On each end of a 25 mm drive shaft, a track wheel's hub must stand 12.5 mm outside a 6205 ball bearing. This part keeps that distance. An M10 screw in the shaft's end draws wheel, part and bearing against a shoulder with about 20 kN. The part turns with the shaft and may touch only the bearing's inner ring, which is about 33 mm across at its face and rounded by up to 1.5 mm at its bore. The wheel is of aluminium 6061-T6, and two 8 mm wide keyways run out through its hub's face. The part also passes through a 34 mm wide slot in a fixed plate. Some damp reaches it; 600 are needed a year.

This is a plain ring in pure compression, so the work lies in its end faces. It is turned from free-cutting steel and parted off, which suits a short round part, then zinc plated against damp.

The bore is 25.1 mm, so it slides onto the shaft but stays central. The outside is 32 mm: inside the inner ring's face, and with 1 mm to spare on each side in the plate's slot. Its length is the 12.5 mm that the wheel needs.

Chamfers of 0.5 mm on the outer edges leave end faces of 31 mm. Their area is 0.785 x (31² - 25.1²) = 260 mm², but neither neighbour bears on all of it. The bearing ring's rounded edge leaves 0.785 x (31² - 28²) = 139 mm², so 20 kN presses there with 144 MPa, which this steel bears easily. The wheel's keyways take away 2 x 8 x 2.95 = 47 mm², so 213 mm² press on its hub with 94 MPa; its aluminium yields at about 240 MPa. Both ends are alike, so it can't be fitted the wrong way round.

CAD program (OpenSCAD, mm):

```openscad
// Shaft spacer.

$fn = 96;

TRACK_Y = 135;
TRACK_W = 45;
DRIVE_BEARING = [25, 52, 15];
BLOCK_Y = 85;
SHAFT_D = 25;
SPACER_D = 32;
SPACER_L = TRACK_Y - TRACK_W / 2 - BLOCK_Y - DRIVE_BEARING[2];

// Revolves a half section of [diameter, z] points about z.
module turned(points) {
    rotate_extrude()
        polygon([for (p = points) [p[0] / 2, p[1]]]);
}

turned([
    [SHAFT_D + 0.1, 0],
    [SPACER_D - 1, 0],
    [SPACER_D, 0.5],
    [SPACER_D, SPACER_L - 0.5],
    [SPACER_D - 1, SPACER_L],
    [SHAFT_D + 0.1, SPACER_L]
]);
```
